A robot's swing motor, upright with its shaft down, needs a pinion to drive the reducer's centre gear, which has 112 teeth of module 3 and 20 degrees, at a centre distance of 199.5 mm. Below the motor's mounting face, the 40 mm shaft ends at 30 mm with a 24 mm bore, 40 mm deep, keyed for an 8 × 7 × 28 mm key, and the gear's teeth lie from 73 to 100 mm; the pinion goes in with the motor through a 90 mm hole. It runs in oil at up to about 3,300 rpm, carries 32 Nm rated and 75 Nm at peak, reverses all day, and 400 are made a year.

The centre distance settles the teeth: 2 × 199.5 / 3 − 112 = 21. The tip circle is then 69 mm, which passes the 90 mm hole. The teeth are 32 mm wide and overlap the gear's 27 mm by 2 and 3 mm, so small errors in height don't shorten the contact.

Pinion and shank are one piece. A 32 mm neck, 40 mm long, lets the hob run out and ends in a shoulder that seats on the motor shaft. The shank is 38 mm long and ground to 24.04 mm for a shrink fit, with the key as well for the reversing torque.

At peak the tooth load is 75 / 0.0315 / cos 20° = 2,530 N. It acts 56 mm from the shank's root, where it bends the 24 mm section at 2,530 × 56 / 1,357 = 104 MPa.

16MnCr5 is hobbed soft and then case-hardened 0.6 mm deep, which gives hard flanks on a tough core.

CAD program (build123d, mm):

```python
"""Pinion 1, with its shank up: z = 0 is the lower end of its teeth, 102 below the motor's mounting face."""

import math
from typing import NamedTuple
from build123d import *

SHOULDER_X, SHOULDER_Z = 320, 780
LOWER_ARM = 1075
ELBOW_OFFSET = 200
FOREARM = 1392
SOLE_THICK = 45  # heights count from the top of the sole plate
LEAD = 0.8  # lead-in chamfer of seats
X, Y, Z = Vector(1, 0, 0), Vector(0, 1, 0), Vector(0, 0, 1)
ORIGIN = Vector(0, 0, 0)
AXIS_2 = Vector(SHOULDER_X, 0, SHOULDER_Z)
AXIS_3 = AXIS_2 + Z * LOWER_ARM
AXIS_5 = AXIS_3 + Vector(FOREARM, 0, ELBOW_OFFSET)
STAND = Pos(0, 0, SOLE_THICK)


def cos(degrees):
    return math.cos(math.radians(degrees))


def sin(degrees):
    return math.sin(math.radians(degrees))


def across(axis, at=ORIGIN):
    """The plane through a point that looks along axis."""
    return Plane(at, x_dir=Y if abs(axis.X) > 0.999 else X - axis * axis.X, z_dir=axis)


def plan(z):
    return across(Z, Z * z)


def end(x):
    """Sketch plane with y and z; it looks forward."""
    return across(X, X * x)


def pointing(axis, at=ORIGIN):
    return across(axis, at).location


def at(place, *point):
    return Plane(place).from_local_coords(Vector(*point) if point else ORIGIN)


def way(place, direction=Z):
    return at(place, direction) - at(place)


def ring(centre, axis, radius, angles, first=0):
    """Points round an axis, at the given angles or so many evenly spaced: from x to y, x to z, or y to z."""
    u, v = (X, Y) if abs(axis.Z) > 0.5 else (X, Z) if abs(axis.Y) > 0.5 else (Y, Z)
    angles = [first + 360 * k / angles for k in range(angles)] if isinstance(angles, int) else angles
    return [Vector(centre) + (u * cos(a) + v * sin(a)) * radius for a in angles]


def oblong(u, v, width, height, radius=0):
    return [(u + a * width / 2, v + b * height / 2, radius) for a, b in ((-1, -1), (1, -1), (1, 1), (-1, 1))]


def bends(corners):
    """Start, middle and end of the round at each corner (u, v, radius) of an outline."""
    points, out = [Vector(*c[:2]) for c in corners], []
    for k, (corner, p) in enumerate(zip(corners, points)):
        a, b = (points[k - 1] - p).normalized(), (points[(k + 1) % len(points)] - p).normalized()
        radius, half = corner[2] if len(corner) > 2 else 0, a.get_angle(b) / 2
        reach = radius * cos(half) / sin(half)
        out.append((p + a * reach, p + (a + b).normalized() * (radius / sin(half) - radius), p + b * reach) if radius else (p, p, p))
    return out


def outline(corners, plane=Plane.XY):
    """A sketch from its corners, or a circle from its diameter."""
    if not isinstance(corners, list):
        return plane * Face(Wire.make_circle(corners / 2))
    rounds, edges = bends(corners), []
    for (start, middle, stop), following in zip(rounds, rounds[1:] + rounds[:1]):
        if (stop - start).length > 1e-6:
            edges.append(Edge.make_three_point_arc(start, middle, stop))
        if (following[0] - stop).length > 1e-6:
            edges.append(Edge.make_line(stop, following[0]))
    return plane * Face(Wire(edges))


def slab(corners, plane, thickness, edge=0, both=False):
    """An extrusion; edge rounds its far rim, or both rims."""
    with BuildPart() as part:
        extrude(outline(corners, plane), thickness, dir=plane.z_dir)
        if edge:
            rims = part.edges().group_by(Axis(plane.origin, plane.z_dir * thickness))
            fillet(rims[-1] + rims[0] if both else rims[-1], edge)
    return part.part


def turned(profile, axis=Z, at=ORIGIN):
    """A revolve of corners (radius, height, round) about an axis."""
    return Solid.revolve(outline(profile, Plane.XZ), 360, Axis.Z).moved(pointing(axis, at))


class Round(NamedTuple):
    """A turned piece on z from 0: (diameter, length) steps outside and in the bore, where 0 is solid."""
    outside: list
    inside: list = []
    chamfer: float = LEAD

    @property
    def length(self):
        return sum(length for _, length in self.outside)

    def contour(self, inner=False):
        """(radius, z) from end to end, with each edge that stands out broken."""
        steps, way = (self.inside or [(0, self.length)], -1) if inner else (self.outside, 1)
        points, z = [], 0
        for k, (d, length) in enumerate(steps):
            rises = [way * (d - steps[n][0]) / 2 if 0 <= n < len(steps) else self.chamfer for n in (k - 1, k + 1)]
            low, high = [min(max(rise, 0), self.chamfer) if d and not 0 < rise - self.chamfer < 0.5 else 0 for rise in rises]
            points += [(d / 2 - way * low, z), (d / 2, z + low), (d / 2, z + length - high), (d / 2 - way * high, z + length)]
            z += length
        return [p for k, p in enumerate(points) if not k or math.dist(p, points[k - 1]) > 1e-6]

    def body(self):
        return turned(self.contour() + self.contour(inner=True)[::-1])


class Gear(NamedTuple):
    """Involute teeth of 20 degrees, from low to high along z."""
    module: float
    teeth: int
    low: float
    high: float
    shift: float = 0
    backlash: float = 0.15

    @property
    def radius(self):
        return self.module * self.teeth / 2

    @property
    def tip(self):
        return self.module * (self.teeth + 2 + 2 * self.shift)

    def phase(self, other, its_turn, bearing):
        """The turn at which it meshes with another gear, from which it lies at this bearing."""
        return (bearing + 180 - (0.5 - (bearing - its_turn) * other.teeth / 360) * 360 / self.teeth) % (360 / self.teeth)

    def gaps(self):
        """What the hob takes from the blank."""
        base, root, top = self.radius * cos(20), self.tip / 2 - 2.25 * self.module, self.tip / 2 + self.module / 10
        involute = lambda angle: math.tan(angle) - angle
        thick = self.module * (math.pi / 2 + 2 * self.shift * sin(20) / cos(20)) - self.backlash
        half = lambda r: math.degrees(thick / (2 * self.radius) + involute(math.radians(20)) - involute(math.acos(min(1, base / r))))
        radii = [root + (top - root) * k / 4 for k in range(5)]
        flanks = [[Vector(r * cos(a), r * sin(a)) for r in radii for a in [start + way * half(r)]] for start, way in ((0, 1), (360 / self.teeth, -1))]
        edges = []
        for k in range(self.teeth):
            turn, then = 360 * k / self.teeth, 360 * (k + 1) / self.teeth
            down, up = [[p.rotate(Axis.Z, turn) for p in flank] for flank in flanks]
            edges += [Edge.make_spline(down[::-1]), Edge.make_line(down[0], up[0]), Edge.make_spline(up), Edge.make_line(up[-1], flanks[0][-1].rotate(Axis.Z, then))]
        return Solid.extrude(plan(self.low) * Face(Wire.make_circle(top + self.module), [Wire(edges)]), Z * (self.high - self.low))


PITCH = {3: 0.5, 4: 0.7, 5: 0.8, 6: 1, 8: 1.25, 10: 1.5, 12: 1.75, 16: 2, 20: 2.5, 24: 3}
TAP_DRILL = {3: 2.5, 4: 3.3, 5: 4.2, 6: 5, 8: 6.8, 10: 8.5, 12: 10.2, 16: 14, 20: 17.5, 24: 21}
CLEARANCE = {3: 3.4, 4: 4.5, 5: 5.5, 6: 6.6, 8: 9, 10: 11, 12: 13.5, 16: 17.5, 24: 26}
COUNTERBORE = {4: 8, 5: 10, 6: 11, 8: 15, 10: 18, 12: 20, 16: 26, 24: 48}


class Drilling(NamedTuple):
    """One hole; depth is that of its full diameter. kind: drill, flat (bottom) or ream."""
    at: Vector
    along: Vector
    d: float
    depth: float
    kind: str = "drill"
    tap: int = 0
    tap_depth: float = 0
    pitch: float = 0

    def body(self):
        thread = [(self.tap / 2, 0), (self.tap / 2, self.tap_depth), (self.d / 2, self.tap_depth)] if self.tap else [(self.d / 2, 0)]
        point = 0 if self.kind == "flat" else 0.3 * self.d
        return turned([(0, 0), *thread, (self.d / 2, self.depth), (0, self.depth + point)], self.along, self.at)


def holes(spots, along, d, depth, kind="drill"):
    return [Drilling(Vector(p), along, d, depth, kind) for p in spots]


def threads(spots, along, size, depth, drilled=0):
    return [Drilling(Vector(p), along, TAP_DRILL[size], drilled or depth + 3 * PITCH[size], tap=size, tap_depth=depth, pitch=PITCH[size]) for p in spots]


class Screws(NamedTuple):
    """A set of socket screws: the points under the heads in place, the way the heads look, what they clamp, and how deep they are sunk."""
    name: str
    size: int
    length: int
    grip: float
    place: Location
    spots: list
    out: Vector
    sunk: float = 0
    beside: float = 0  # it is brought in from the side, so far from its axis

    def seen_from(self, place):
        move = Plane((place or self.place).inverse() * self.place)
        return [move.from_local_coords(Vector(p)) for p in self.spots], move.from_local_coords(self.out) - move.origin

    def clear(self, place=None):
        """Their holes in the clamped piece, which stands at place."""
        spots, out = self.seen_from(place)
        sunk = holes([p + out * self.sunk for p in spots], -out, COUNTERBORE[self.size], self.sunk, "flat") if self.sunk else []
        return sunk + holes(spots, -out, CLEARANCE[self.size], self.grip + 1)

    def tapped(self, place=None, drilled=0):
        spots, out = self.seen_from(place)
        return threads([p - out * self.grip for p in spots], -out, self.size, self.length - self.grip + 2 * PITCH[self.size], drilled)


def cut_away(features):
    """Takes seats or holes from the piece that is being built."""
    add([feature.body() for feature in features], mode=Mode.SUBTRACT)


class Key(NamedTuple):
    """A parallel key DIN 6885 A on the +x side of a shaft along z."""
    shaft: float
    z: float
    width: float = 8
    height: float = 7
    length: float = 16
    sunk: float = 4

    def body(self):
        return slab(oblong(0, self.z, self.width, self.length, self.width / 2), end(self.shaft / 2 - self.sunk), self.height)

    @property
    def reach(self):
        return self.shaft / 2 - self.sunk + self.height + 0.3

    def way(self, length):
        """The broached way in the hub."""
        return slab(oblong(self.reach / 2, 0, self.reach, self.width), plan(0), length)


class Motor(NamedTuple):
    """A servo motor."""
    name: str
    rating: str
    width: float
    length: float
    pilot: float
    circle: float
    screw: int
    nose: float
    nose_length: float
    socket: float
    socket_depth: float
    inlet: int  # the thread of its socket: M40 or M25 on its side, or M20 on its back
    stator: float
    rotor: float
    stack: float  # length of the iron
    brake: float  # its length

    @property
    def inlet_at(self):
        """Where its plug stands."""
        return pointing(X, Vector(self.width / 2 + 4, 0, self.length * 0.89)) if self.inlet > 20 else Pos(0, 0, self.length + 2)

    @property
    def shank(self):
        """Of the gear that is pressed into its shaft."""
        return self.socket + SHANK_PRESS[self.socket]

    @property
    def seal(self):
        """In its flange; it keeps the gear oil from the winding and the brake."""
        return self.nose, self.nose + 15, MOTOR_SEAL

    def key(self, reach=0):
        """The key in that shank, whose gear reaches this far from the flange."""
        width, height, sunk = (8, 7, 4) if self.socket > 22 else (5, 5, 3)
        return Key(self.socket, reach - self.nose_length + self.socket_depth / 2 - 1, width, height, self.socket_depth - 12, sunk)

    def screws(self, name, place):
        length = {10: 35, 8: 35, 6: 30}[self.screw]
        return Screws(name, self.screw, length, MOTOR_FLANGE, place, ring(Z * MOTOR_FLANGE, Z, self.circle / 2, 4, 45), Z)


MOTOR_FLANGE = 16
MOTOR_SEAL = 7
LIGHT_PRESS, PRESS = 0.02, 0.03  # interference of bearing rings (the mean of k6 and of N7), and of studs
SHANK_PRESS = {24: 0.04, 16: 0.02}  # of the keyed shanks, by their size; they go in cold from liquid nitrogen, with the motor's shaft end warmed to 80 C
LARGE = Motor("Large motor", "6 kW, 32 Nm, peak 75 Nm, 4000 rpm short-time, holding 50 Nm", 150, 280, 130, 165, 10, 40, 30, 24, 40, 40, stator=136, rotor=95, stack=155, brake=36)


class Reducer(NamedTuple):
    """A cycloidal reducer."""
    name: str
    ratio: float
    rating: int
    output: float
    spigot: float
    body: float
    flange: float
    flange_z: tuple
    case_from: float
    length: float
    centre: float
    kilograms: float
    back: float = 0  # a closed back that carries the motor
    collar: float = 0  # where its own input shaft is held


class Bearing(NamedTuple):
    name: str
    sold_as: str
    d: float
    outer: float
    width: float
    press: float = LIGHT_PRESS

    @property
    def journal(self):
        return self.d + self.press

    @property
    def tight_seat(self):
        return self.outer - self.press

    def rings(self):
        """Inner ring with the rolling elements, and outer ring, on z = 0."""
        race, groove, w = (self.d + 2 * self.outer) / 6, (self.outer - self.d) / 20, self.width
        track = lambda gap: [(race + gap, 0), (race + gap, w / 4 - gap), (race + groove + gap, w / 4 - gap), (race + groove + gap, w * 0.75 + gap), (race + gap, w * 0.75 + gap), (race + gap, w)]
        return turned([(self.d / 2, 0, 0.6), *track(0), (self.d / 2, w, 0.6)]), turned([(self.outer / 2, 0, 0.6), *track(0.04), (self.outer / 2, w, 0.6)])


class RollerBearing(Bearing):
    """Type NJ, which comes apart: the outer ring keeps the rollers, and the inner ring, with one rib at its top, slides into them."""

    def rings(self):
        """The outer ring stands off from the rib by half of the shaft's end play."""
        section, w = (self.outer - self.d) / 2, self.width
        race, rib, lip = [self.d / 2 + section * share for share in (0.24, 0.36, 0.7)]
        inner_ring = turned([(self.d / 2, 0, 0.6), (race - 0.6, 0), (race, 2), (race, w * 0.8), (rib, w * 0.8), (rib, w), (self.d / 2, w, 0.6)])
        rollers = [(lip, w * 0.2), (race + 0.02, w * 0.2, 0.4), (race + 0.02, w * 0.8, 0.4), (lip, w * 0.8)]
        outer_ring = [(self.outer / 2, 0, 0.6), (lip, 0), *rollers, (lip, w), (self.outer / 2, w, 0.6)]
        return inner_ring, turned([(r, z - END_PLAY / 2, *corner) for r, z, *corner in outer_ring])


BASE_TOP = 200
REDUCER_1 = Reducer("Reducer 1", 37.34, 4900, 344, 180, 410, 490, (62, 96), 22, 135, 130, 118, collar=95)
PINION_1_TEETH = Gear(3, 21, 0, 32)
MOTOR_1_Z = 445
CENTRE_GEAR_Z = BASE_TOP + REDUCER_1.length
PINION_1_REACH = MOTOR_1_Z - CENTRE_GEAR_Z - 8
SHOULDER_BEARING = Bearing("Shoulder bearing", "sealed spherical roller bearing BS2-2211-2RS, 55 x 100 x 31", 55, 100, 31)
SHOULDER_BEARING_Y = -352
BALANCER_Y, BALANCER_SLOPE, BALANCER_ANCHOR, BALANCER_CRANK = -165, 10.5, 620, 132
BALANCER_WAY = Vector(cos(BALANCER_SLOPE), 0, sin(BALANCER_SLOPE))
PIVOT = AXIS_2 - BALANCER_WAY * BALANCER_ANCHOR + Y * BALANCER_Y
CRANK_PIN = AXIS_2 - BALANCER_WAY * BALANCER_CRANK + Y * BALANCER_Y
EAR_GAP = 182
EARS = [pointing(way, PIVOT + way * EAR_GAP) for way in (-Y, Y)]


def pinion_blank(teeth, m, reach, journal=0):
    """A journal if it has one, teeth, a neck for the hob to run out in, and the shank for the motor's shaft."""
    neck = min(m.nose - 8, math.floor(teeth.tip - 4.5 * teeth.module))
    free = reach - m.nose_length - teeth.high
    shank = [(neck, free), (m.shank, m.socket_depth - 2)] if neck > m.socket + 2 else [(m.shank, free + m.socket_depth)]
    return Round([*[(journal, teeth.low)] * bool(journal), (teeth.tip, teeth.high - teeth.low), *shank], chamfer=0.5)


PINION_1 = pinion_blank(PINION_1_TEETH, LARGE, PINION_1_REACH)
ROD_BEARING = Bearing("Rod bearing", "sealed spherical roller bearing BS2-2208-2RS, 40 x 80 x 28", 40, 80, 28)
TRUNNION_BEARING = Bearing("Trunnion bearing", "needle bearing NA6908 C3, 40 x 62 x 40", 40, 62, 40)
TUBE_SPOT = Z * ELBOW_OFFSET
CASE_FLOOR_X = -150
HOUSING_FRONT = 255
FRONT_BEARING = Bearing("Tube front bearing", "taper roller bearing 32928, 140 x 190 x 32", 140, 190, 32)
REAR_BEARING = Bearing("Tube rear bearing", "taper roller bearing 32926, 130 x 180 x 32", 130, 180, 32)
SHAFT_BEARING = RollerBearing("Countershaft bearing", "cylindrical roller bearing NJ205 C3, 25 x 52 x 15", 25, 52, 15)
TUBE_SEAL, SEAL_CONE = (160, 190, 15), 6
FRONT_BEARING_X = HOUSING_FRONT - TUBE_SEAL[2] - SEAL_CONE - FRONT_BEARING.width
WHEEL_4_TEETH, COUNTER_TEETH = Gear(3, 80, 50, 96, -0.3, 0.12), Gear(3, 13, 43, 92, 0.3, 0.06)
COUNTER_WHEEL_TEETH = Gear(1.5, 108, 2, 28, -0.4, 0.08)
END_PLAY = 0.5
COUNTER_BORE = 11.5
COUNTER_ANGLE = 28
COUNTER_SPOT = ring(TUBE_SPOT, X, WHEEL_4_TEETH.radius + COUNTER_TEETH.radius, [COUNTER_ANGLE])[0]
COUNTER_BACK_X = -245
COUNTER_WHEEL = Round([(40, COUNTER_WHEEL_TEETH.low), (COUNTER_WHEEL_TEETH.tip, COUNTER_WHEEL_TEETH.high - COUNTER_WHEEL_TEETH.low)], [(30, COUNTER_WHEEL_TEETH.high)], 0.5)
COUNTERSHAFT = Round([(SHAFT_BEARING.journal, SHAFT_BEARING.width), (30 + 2 * PRESS, COUNTER_WHEEL.length), (COUNTER_TEETH.tip, COUNTER_TEETH.high - COUNTER_TEETH.low), (32, 3),
                      (SHAFT_BEARING.journal, SHAFT_BEARING.width)], chamfer=0.5)
COUNTERSHAFT = COUNTERSHAFT._replace(inside=[(COUNTER_BORE, COUNTERSHAFT.length)])
COUNTER_AT = pointing(X, AXIS_3 + COUNTER_SPOT + X * COUNTER_BACK_X)
TUBE_AT = pointing(X, AXIS_3 + TUBE_SPOT)
IDLER_TEETH = Gear(2, 87, 0, 18)
WHEEL_5_TEETH = Gear(2, 57, 0, 18)
GEAR_PLANE_Y = -144
IDLER_SPOT = X * -(WHEEL_5_TEETH.radius + IDLER_TEETH.radius)
TILT_BEARING = Bearing("Tilt bearing", "ball bearing 61916-2RS, 80 x 110 x 16", 80, 110, 16)
TILT_BEARING_Y = 97
IDLER_BEARING = Bearing("Idler bearing", "ball bearing 6204 C3, 20 x 47 x 14", 20, 47, 14, press=0.01)
IDLER_AT, WHEEL_5_AT = [pointing(-Y, AXIS_5 + spot + Y * GEAR_PLANE_Y) for spot in (IDLER_SPOT, ORIGIN)]
BEARINGS = {
    SHOULDER_BEARING: [pointing(-Y, AXIS_2 + Y * SHOULDER_BEARING_Y)],
    ROD_BEARING: [pointing(Y, CRANK_PIN - Y * ROD_BEARING.width / 2)],
    TRUNNION_BEARING: EARS,
    FRONT_BEARING: [TUBE_AT * Pos(0, 0, FRONT_BEARING_X)],
    REAR_BEARING: [TUBE_AT * Pos(0, 0, CASE_FLOOR_X)],
    SHAFT_BEARING: [COUNTER_AT, COUNTER_AT * pointing(-Z, Z * COUNTERSHAFT.length)],
    IDLER_BEARING: [IDLER_AT * Pos(0, 0, 4)],
    TILT_BEARING: [pointing(Y, AXIS_5 + Y * TILT_BEARING_Y)],
}


def bearing(b, outer):
    return copies(b.rings()[outer], BEARINGS[b])


def copies(piece, places):
    return [STAND * at * piece for at in places]


blank = PINION_1
teeth = PINION_1_TEETH
drillings = ()
key = LARGE.key(PINION_1_REACH)

with BuildPart() as gear:
    add(blank.body())
    add(teeth.gaps(), mode=Mode.SUBTRACT)
    if drillings:
        cut_away(drillings)
    if key:
        add(key.way(blank.length) if blank.inside and blank.inside[0][0] == key.shaft else key.body(), mode=Mode.SUBTRACT)

result = gear.part
```
